The lower half of a motor controller's case: it closes the lid against water jets and fixes the case to a drone arm.

Datum: centre of the lid's rim plane; x outboard, z up.
- Lid: rim 84 × 36.6 mm; M2.5 screws from below at x ±40.2, y ±16.5
- Seal: 1.7 mm bead, to be squeezed to 1.2 under the rim; jets push it inward
- Board underside at z 0.6, with leads below it that leave at the outboard end through a grommet moulded on the seal; it fills y ±13.2 and reaches down to z −3.8
- Arm tube: 30 mm, axis at z −21
- Strap: seats at z −6, M2.5 screws at x −17.8, y ±21.5
- Mount walls: outer faces at y ±18; 3.6 mm bushes stand on them at x 51.7, z −3. A cover's inside lies at y ±20.6

Constant vibration. 2,000 a year.

Bosses, ears, lugs and a thin fence in one shallow tray suit die casting in A380, with a degree of draft or more and little machining.

The tray is 6 mm deep, so its underside meets the tube's top, and a shallow saddle cradles the tube. The floor is 1.5 mm thick. The wall stops 1.2 mm below the lid, while four bosses at the screws rise to it. The screws therefore pull metal on metal, and the bead is always squeezed by 0.5 mm. Inside it a 1 mm fence rises to z −0.3 and keeps jets from pushing the seal in. The outboard wall and its fence are cut down to z −3.8 for the leads' grommet.

Ears 4 mm thick reach out to the strap's screws. Two lugs, 2.3 mm thick, lie between mount and cover. Their 4 mm holes leave 0.2 mm round the bushes, so cast positions needn't match exactly.

CAD program (FreeCAD, mm):

```python
"""Controller tray."""

import math

import FreeCAD as App
import Part
from FreeCAD import Vector

CLEARANCE = {2: 2.4, 2.5: 2.9, 3: 3.4, 4: 4.3}
TUBE_D = 30
MOUNT_SIDE = 18
SIDE_SCREW_X = (19.5, -30.5)
SIDE_SCREW_Z = 18
BUSH_D = 3.6
BUSH_PLAY = 0.2
CASE_X, SEAM_Z = -82.2, 21
CASE_L, CASE_W, CASE_WALL, DRAFT = 84, 36.6, 2, 1.5
CORNER_X = 40.2
CORNER_Y = 16.5
CORNER_R = 4
TRAY_H, TRAY_FLOOR = 6, 1.5
SEAL_GAP = 1.2
SEAL_STOP_D = 5.4
FENCE_T = 1
FENCE_TOP = -0.3
EAR_X, EAR_Y, EAR_R, EAR_H = -17.8, 21.5, 3.2, 4
TRAY_LUG_X, TRAY_LUG_Y, TRAY_LUG_TOP, SADDLE = (45.5, 56), (MOUNT_SIDE + 0.1, 20.5), 0.5, (-38, 26, 5)
GROMMET_Y = 13.2
GROMMET_Z = (-3.8, 1.5)


def both_sides(half):
    """A closed outline from the points of its right half."""
    return [*half, *((-a, b) for a, b in reversed(half))]


def four_quarters(quarter):
    """A closed outline from the points of its first quarter."""
    return both_sides([*quarter, *((a, -b) for a, b in reversed(quarter))])


# A smooth plan is a counterclockwise list of arcs joined by straight lines.
# Each arc is (centre x, centre y, radius, first and last angle of the outward
# normal); hollow arcs have a negative radius.


def arc_point(arc, normal, inset, z):
    """The point of an arc with this outward normal, the plan drawn in by inset."""
    x, y, radius = arc[:3]
    angle = math.radians(normal)
    return Vector(x + (radius - inset) * math.cos(angle), y + (radius - inset) * math.sin(angle), z)


def tapered(plan, z, height, taper, rounding=0):
    """A solid from the plan at height z, narrowing by the taper angle, its far rim rounded."""
    angle = math.radians(taper)
    centre = abs(height) * math.tan(angle) + rounding * (1 / math.cos(angle) - math.tan(angle))
    rise = -math.copysign(rounding, height)
    # inset and height where the wall ends, halfway round the rim and at the far face
    bend = [
        (centre - rounding * math.cos(a), z + height + rise * (1 - math.sin(a)))
        for a in (angle, (angle + math.pi / 2) / 2, math.pi / 2)
    ]
    start = (0, z)
    ends = (start, bend[2])
    rims = ([], [])
    walls = []
    for arc, following in zip(plan, [*plan[1:], plan[0]]):
        x, y, _, first, last = arc
        for rim, end in zip(rims, ends):
            points = [arc_point(arc, n, *end) for n in (first, (first + last) / 2, last)]
            rim.append(Part.Arc(*points).toShape())
        low, sweep = min(first, last), abs(last - first)
        profile = [Part.makeLine(arc_point(arc, low, *start), arc_point(arc, low, *bend[0]))]
        if rounding:
            profile.append(Part.Arc(*[arc_point(arc, low, *p) for p in bend]).toShape())
        walls += [edge.revolve(Vector(x, y, 0), Vector(0, 0, 1), sweep) for edge in profile]

        a, b = [arc_point(arc, last, *p) for p in (start, bend[0])]
        d, c = [arc_point(following, following[3], *p) for p in (start, bend[0])]
        if a.distanceToPoint(d) > 1e-6:
            for rim, end in zip(rims, ends):
                rim.append(Part.makeLine(arc_point(arc, last, *end), arc_point(following, following[3], *end)))
            walls.append(Part.Face(Part.makePolygon([a, b, c, d, a])))
            if rounding:
                edge = Part.Arc(*[arc_point(arc, last, *p) for p in bend]).toShape()
                walls.append(edge.extrude(d - a))
    caps = [Part.Face(Part.Wire(rim)) for rim in rims]
    solid = Part.Solid(Part.Shell(walls + caps))
    if solid.Volume < 0:
        solid.reverse()
    return solid


CORNERS = [(a * CORNER_X, b * CORNER_Y) for a in (1, -1) for b in (1, -1)]


def round_corners(inset, boss, corner):
    """The case rectangle drawn in by inset, with an arc round each corner screw."""
    reach = boss - corner
    across = CASE_L / 2 - inset - corner - CORNER_X
    along = -math.sqrt(reach**2 - across**2)
    turn = math.degrees(math.atan2(along / reach, across / reach))
    quarter = [
        (CORNER_X + across, CORNER_Y + along, corner, 0, turn),
        (CORNER_X, CORNER_Y, boss, turn, 90 - turn),
        (CORNER_X + along, CORNER_Y + across, corner, 90 - turn, 90),
    ]
    half = quarter + [(-x, y, r, 180 - last, 180 - first) for x, y, r, first, last in reversed(quarter)]
    return half + [(-x, -y, r, first + 180, last + 180) for x, y, r, first, last in half]


def case_outline():
    """Lid and tray at the seam."""
    return round_corners(0, CORNER_R, -1.5)


def case_room(inset=0):
    """The room inside them at the seam."""
    return round_corners(CASE_WALL + inset, -(CORNER_R + inset), max(1, 1 - inset))


def rounded(x, y, length, width, corner):
    """A rounded rectangle centred on x, y."""
    a, b = length / 2 - corner, width / 2 - corner
    return [
        (x + a, y + b, corner, 0, 90),
        (x - a, y + b, corner, 90, 180),
        (x - a, y - b, corner, 180, 270),
        (x + a, y - b, corner, 270, 360),
    ]


def pad(x0, x1, half_width, corner=1):
    """A rounded rectangle on the centre line."""
    return rounded((x0 + x1) / 2, 0, x1 - x0, 2 * half_width, corner)


EARS = [(EAR_X, EAR_Y), (EAR_X, -EAR_Y)]


def ear_web(inset, z):
    """The outline that widens the ears towards the case, drawn in by inset."""
    x0, y0 = EAR_R - 0.3, EAR_Y + 1.2
    x1, y1 = EAR_R + 3, CASE_W / 2 - 0.5
    # the outward normal of the sloping side
    normal = math.atan2(x1 - x0, y0 - y1)
    points = four_quarters([
        (x0 - inset * math.tan(math.pi / 4 - normal / 2), y0 - inset),
        (x1 - inset, y1 - inset * math.tan(normal / 2)),
    ])
    corners = [Vector(EAR_X + a, b, z) for a, b in points]
    return Part.makePolygon([*corners, corners[0]])


def tray_casting():
    slope = math.tan(math.radians(DRAFT))
    tray = tapered(case_outline(), -TRAY_H, TRAY_H - SEAL_GAP, DRAFT)

    # ears for the strap
    slot = [(EAR_X, EAR_Y, EAR_R, 0, 180), (EAR_X, -EAR_Y, EAR_R, 180, 360)]
    ears = tapered(slot, -TRAY_H, EAR_H, DRAFT)
    web = Part.makeLoft([ear_web(0, -TRAY_H), ear_web(EAR_H * slope, EAR_H - TRAY_H)], True, True)
    tray = tray.fuse(ears.fuse(web)).removeSplitter()

    # lugs that lie beside the mount's walls
    for start, top in ((CORNER_X, -SEAL_GAP), (TRAY_LUG_X[0], TRAY_LUG_TOP)):
        lugs = []
        for s in (1, -1):
            plan = rounded(
                (start + TRAY_LUG_X[1]) / 2,
                s * sum(TRAY_LUG_Y) / 2,
                TRAY_LUG_X[1] - start,
                TRAY_LUG_Y[1] - TRAY_LUG_Y[0] - 0.1,
                0.6,
            )
            lugs.append(tapered(plan, -TRAY_H, TRAY_H + top, 1))
        tray = tray.multiFuse(lugs).removeSplitter()

    stop_r = SEAL_STOP_D / 2
    stops = [
        Part.makeCone(stop_r, stop_r - SEAL_GAP * slope, SEAL_GAP, Vector(x, y, -SEAL_GAP))
        for x, y in CORNERS
    ]
    tray = tray.multiFuse(stops).removeSplitter()
    fence = tapered(case_room(0.02), -SEAL_GAP, SEAL_GAP + FENCE_TOP, DRAFT)
    tray = tray.fuse(fence).removeSplitter()

    room = tapered(case_room(FENCE_T), FENCE_TOP, TRAY_FLOOR - TRAY_H - FENCE_TOP, 2 * DRAFT, 0.7)
    tray = tray.cut(room)

    # cored screw holes
    hole_r = CLEARANCE[2.5] / 2
    for x, y in CORNERS + EARS:
        tray = tray.cut(Part.makeCone(hole_r, hole_r + TRAY_H * slope, TRAY_H, Vector(x, y, -TRAY_H)))
    grommet = pad(CASE_L / 2 - 8, CASE_L / 2 + 1, GROMMET_Y, 0.3)
    tray = tray.cut(tapered(grommet, FENCE_TOP, GROMMET_Z[0] - FENCE_TOP, DRAFT))

    # saddle on the tube
    tray = tray.fuse(tapered(pad(*SADDLE), -TRAY_H, -0.7, 10)).removeSplitter()
    tube = Part.makeCylinder(TUBE_D / 2 + 0.01, 2 * CASE_L, Vector(-CASE_L, 0, -SEAM_Z), Vector(1, 0, 0))
    return tray.cut(tube)


side_hole = Part.makeCylinder(
    BUSH_D / 2 + BUSH_PLAY,
    2 * CASE_W,
    Vector(SIDE_SCREW_X[1] - CASE_X, -CASE_W, SIDE_SCREW_Z - SEAM_Z),
    Vector(0, 1, 0),
)
tray = tray_casting().cut(side_hole)

result = tray.removeSplitter()
Part.show(result)
```
